This body joins a driven tool holder to a BMT55 turret and houses the drive shaft. Datum: centre of the mounting face, shank towards plus.

- Turret: 55 mm pilot bore; M10 bolts on 64 x 64; 15 mm slots on four sides, for keys with M4 screws 36.5 from the axis.
- Bearings, 35 mm outside: 6 to 16 and 51 to 61, clamped by an M38 x 1 ring. Seal 30 x 7 at the shank's end, 75.
- Gears, -12 to -3: 43.5 mm on the axis, 48 mm at 42.75 behind. Fixed lugs below -12.5: 4 mm radius at (±19.8, -62.6) and (0, -14.8).
- Head at -21, 85 wide, 42.5 to -73: M6 screws at (±34, 16.5) and (±34, -61); 6 mm dowels at (-30, 7) and (33, -49).
- Coolant, 20 bar: (±33, -15), one side in use.
- Front: 40 x 20 plate, two 2 mm rivets 34.5 apart.

Tilting load 140 Nm; emulsion outside, grease inside. 300 a year.

The body needs one true axis for pilot and bearings, and a large gear room beside it. I mill it from a 42CrMo4 block, turn the shank, then grind pilot, seats and shoulder on that axis and blacken it.

The pilot is 54.98 mm and 30 long, tapered at its end to enter the turret's bore and to let the O-ring slip over it into its groove. The 35 mm bore is relieved over 29 mm between the bearings, so only the seats need grinding. Around it the 40 mm neck keeps 2.4 mm of wall.

The gear room follows gears and lugs and is waisted between the bolts; 3.8 mm remains to the nearest bolt hole. Its roof is 2.5 mm under the mounting face. A 2 mm key slot there would leave 0.5 mm, so only the other three sides have slots.

Both coolant ports are drilled and tapped, so either can be plugged. A 1 mm deep pry slot in the side face at (42.5, 0) serves to open the joint. At the front the plate reaches to -20.5 and would cover half its mouth, leaving 0.5 mm, and a deeper slot would gain nothing there. In the side its full 1 mm is open, and its 16 mm width fits between coolant port and M6 screw.

CAD program (build123d, mm):

```python
"""Shank body."""

from build123d import *

BREAK = 0.5  # chamfer of outer edges
LEAD_IN = 0.3  # chamfer at the mouth of a seat
SLIP = 0.02  # g6 spigots
CORNERS = [(-1, -1), (1, -1), (1, 1), (-1, 1)]
WIDTH = 85
TOP = WIDTH / 2
BACK, BACK_CHAMFER = -73, 5
JOINT = -21
END = -107
PILOT_D, PILOT_L = 55 - SLIP, 30
NECK_D, NECK_L = 40, 75
BOLT_PITCH = 64
BOLT_D = 11
BOLTS = [(x * BOLT_PITCH / 2, z * BOLT_PITCH / 2) for x, z in CORNERS]
KEY_W = 15
KEY_CIRCLE = 73
KEY_SUNK = 2
KEY_SLOT_START = 30.9
KEY_SLOT_L = 40
KEY_WAYS = [(1, 0), (0, 1), (-1, 0)]  # the set-back side has no key
KEY_SCREWS = [(x * KEY_CIRCLE / 2, z * KEY_CIRCLE / 2) for x, z in KEY_WAYS]
SHAFT_D = 18
RING_Y, RING_ROOT_D, RING_GROOVE_W = 24, 51, 3.4
JOINT_SCREWS = [(side * 34, z) for z in (16.5, -61) for side in (-1, 1)]
JOINT_SCREW_SEAT = -8
DOWELS = [(-30, 7), (33, -49)]
DOWEL_D = 6
DOWEL_DEPTH = 9
PRY_W, PRY_DEPTH, PRY_GAP, PRY_R = 16, 6, 1, 5  # the slot in the side face, clear of the rating plate, to lever the joint open
INPUT_ROOM_D, LAY_ROOM_D, CHAMBER_CORNER_R, CHAMBER_WAIST_R, CHAMBER_ROOF = 45, 49, 5.5, 12, -2.5
GLAND_DEPTH = 1.15
PORT_GLAND_D = 7.2
INLET_GLAND_D = 8.8
SPUR_MODULE = 1.5
INPUT_TEETH = 27
LAY_TEETH = 30
LAY_Z = -SPUR_MODULE * (INPUT_TEETH + LAY_TEETH) / 2
INPUT_BEARING = (35, 10, 5.2, 13)  # 7003; equal sleeves preload the pair
INPUT_SEAT_D = INPUT_BEARING[0]
INPUT_BEARING_Y, SLEEVE_L, SLEEVE_LAND = 6, 35, 3
SLEEVE_Y = INPUT_BEARING_Y + INPUT_BEARING[1]
INPUT_SHOULDER_Y = SLEEVE_Y + SLEEVE_L + INPUT_BEARING[1]
RETAINER_THREAD = 38
RELIEF_W = 2
INPUT_SEAL = (SHAFT_D, 30, 7)
INPUT_SEAL_Y = NECK_L - 8
DUCT_D = 4.2
GALLERY_X = 33
GALLERY_Z = -15
PORTS = [(side * GALLERY_X, GALLERY_Z) for side in (-1, 1)]
PLATE_Y = JOINT / 2
RIVET_D = 2
RIVET_L = 5
RIVET_PITCH = 34.5


def land(d, start, end, first=0, last=0):
    """A cylinder in an outline, with the chamfers at its start and its end."""
    return [(d, start, first), (d, end, last)]


def chamfered(outline):
    """The points of an outline with its chamfers worked in."""
    points = []
    for i, (d, z, *size) in enumerate(outline):
        corner = Vector(d / 2, z)
        if any(size):
            neighbours = outline[i - 1], outline[(i + 1) % len(outline)]
            points += [corner + (Vector(n[0] / 2, n[1]) - corner).normalized() * size[0] for n in neighbours]
        else:
            points.append(corner)
    return [(p.X, p.Y) for p in points]


def half_section(outside, inside=()):
    """Sketch to revolve about z. Both outlines run the same way; without an inside the piece is solid."""
    inside = inside or [(0, outside[0][1]), (0, outside[-1][1])]
    with BuildSketch(Plane.XZ) as sketch:
        Polygon(*chamfered([*outside, *reversed(inside)]), align=None)
    return sketch.sketch


def groove(d1, d2, start, width):
    """Cuts a ring out of the piece that is being built."""
    revolve(half_section(land(d1, start, start + width), land(d2, start, start + width)), Axis.Z, mode=Mode.SUBTRACT)


def tapped(d, core, thread_depth, drill_depth, mouth):
    """Cuts a tapped hole at each of the current locations."""
    CounterSinkHole(d / 2, mouth / 2, thread_depth, 90)
    Hole(core / 2, drill_depth)


def dowel_hole(d):
    """Cuts a reamed hole at each of the current locations."""
    CounterSinkHole(d / 2, DOWEL_D / 2 + LEAD_IN, DOWEL_DEPTH, 90)
    Hole(DOWEL_D / 2 - 0.1, DOWEL_DEPTH + 1)


def facing(way, y, spots):
    """Locations at (x, z) spots of a face that looks along +y or -y."""
    return Locations(*[Plane((x, y, z), (1, 0, 0), (0, way, 0)) for x, z in spots])


M4_TAP = (4, 3.3, 7.5, 9.5, 4.2)
PORT_TAP = (5, DUCT_D, 7, 9, 5.2)
M6_CLEAR = (6.6, 11)
SHANK_OUTSIDE = [*land(PILOT_D, 0, PILOT_L - 2.5), (PILOT_D - 2, PILOT_L), *land(NECK_D, PILOT_L, NECK_L, 0, 1)]
SHANK_INSIDE = [*land(RETAINER_THREAD, CHAMBER_ROOF, INPUT_BEARING_Y - 1), *land(INPUT_SEAT_D, INPUT_BEARING_Y - 1, INPUT_SHOULDER_Y, BREAK),
                *land(28, INPUT_SHOULDER_Y, INPUT_SEAL_Y), *land(INPUT_SEAL[1], INPUT_SEAL_Y, NECK_L, 0, BREAK)]
PILOT_GROOVE = (PILOT_D, RING_ROOT_D, RING_Y - RING_GROOVE_W / 2, RING_GROOVE_W)
RETAINER_RELIEF = (RETAINER_THREAD - 2, RETAINER_THREAD + 0.4, INPUT_BEARING_Y - 1 - RELIEF_W, RELIEF_W)
BETWEEN_SEATS = (SLEEVE_Y + SLEEVE_LAND, SLEEVE_L - 2 * SLEEVE_LAND)
SEAT_RELIEF = (INPUT_SEAT_D - 1, INPUT_SEAT_D + 0.2, *BETWEEN_SEATS)


def chamber(y, grow=0):
    """Sketch of the room round spur gears and fixed lugs, waisted between the turret bolts; it looks along -y."""
    with BuildSketch(Plane.XZ.offset(-y)) as sketch:
        with Locations((0, LAY_Z)):
            Rectangle(LAY_ROOM_D, LAY_ROOM_D / 2, align=(Align.CENTER, Align.MAX))
            Circle(LAY_ROOM_D / 2)
        Circle(INPUT_ROOM_D / 2)
        fillet(sketch.vertices().group_by(Axis.Y)[0], CHAMBER_CORNER_R)
        fillet(sketch.vertices().filter_by_position(Axis.Y, LAY_Z + 1, -1), CHAMBER_WAIST_R)
        if grow:
            offset(amount=grow)
    return sketch.sketch


def chamfer_back():
    """Cuts the two long rear edges off the housing half that is being built."""
    with BuildSketch(Plane.XZ) as sketch:
        Polygon((TOP, BACK), (TOP, BACK + BACK_CHAMFER), (TOP - BACK_CHAMFER, BACK), align=None)
        mirror(about=Plane.YZ)
    extrude(sketch.sketch, amount=-END, dir=(0, -1, 0), mode=Mode.SUBTRACT)


with BuildPart() as shank:
    revolve(half_section(SHANK_OUTSIDE), Axis.Z)
    groove(*PILOT_GROOVE)
with BuildPart() as bore:
    revolve(half_section([(0, CHAMBER_ROOF), (0, NECK_L)], [(2 * r, z) for r, z in chamfered([*SHANK_INSIDE, (NECK_D, NECK_L)])[:-1]]), Axis.Z)
    for _, d, start, width in (RETAINER_RELIEF, SEAT_RELIEF):
        with Locations((0, 0, start + width / 2)):
            Cylinder(d / 2, width)
with BuildPart() as body:
    with Locations((0, JOINT / 2, (TOP + BACK) / 2)):
        Box(WIDTH, -JOINT, TOP - BACK)
    chamfer(body.edges(), BREAK)
    chamfer_back()
    add(shank.part, rotation=(-90, 0, 0))
    add(bore.part, rotation=(-90, 0, 0), mode=Mode.SUBTRACT)

    # Joint face
    extrude(chamber(CHAMBER_ROOF), amount=CHAMBER_ROOF - JOINT, dir=(0, -1, 0), mode=Mode.SUBTRACT)
    with BuildSketch(Plane.XZ.offset(-JOINT)), Locations((WIDTH / 2, 0)):
        RectangleRounded(2 * PRY_DEPTH, PRY_W, PRY_R)
    extrude(amount=-PRY_GAP, mode=Mode.SUBTRACT)
    with facing(-1, JOINT, DOWELS):
        dowel_hole(DOWEL_D + SLIP)
    with facing(-1, JOINT, PORTS):
        CounterBoreHole(DUCT_D / 2, PORT_GLAND_D / 2, GLAND_DEPTH)

    # Mounting face
    with BuildSketch(Plane.XZ):
        with PolarLocations(KEY_SLOT_START + KEY_SLOT_L / 2, len(KEY_WAYS), angular_range=270):
            RectangleRounded(KEY_SLOT_L, KEY_W, 4)
    extrude(amount=KEY_SUNK, mode=Mode.SUBTRACT)
    with facing(1, -KEY_SUNK, KEY_SCREWS):
        tapped(*M4_TAP)
    with facing(1, 0, BOLTS):
        CounterSinkHole(BOLT_D / 2, BOLT_D / 2 + BREAK, -JOINT, 90)
    with facing(1, 0, JOINT_SCREWS):
        CounterBoreHole(M6_CLEAR[0] / 2, M6_CLEAR[1] / 2, -JOINT_SCREW_SEAT)
    with facing(1, 0, PORTS):
        Hole(INLET_GLAND_D / 2, GLAND_DEPTH)
    with facing(1, -GLAND_DEPTH, PORTS):
        tapped(*PORT_TAP)
    with Locations((0, PLATE_Y, TOP)), GridLocations(RIVET_PITCH, 0, 2, 1):
        Hole(RIVET_D / 2, RIVET_L + 1)

result = body.part
```
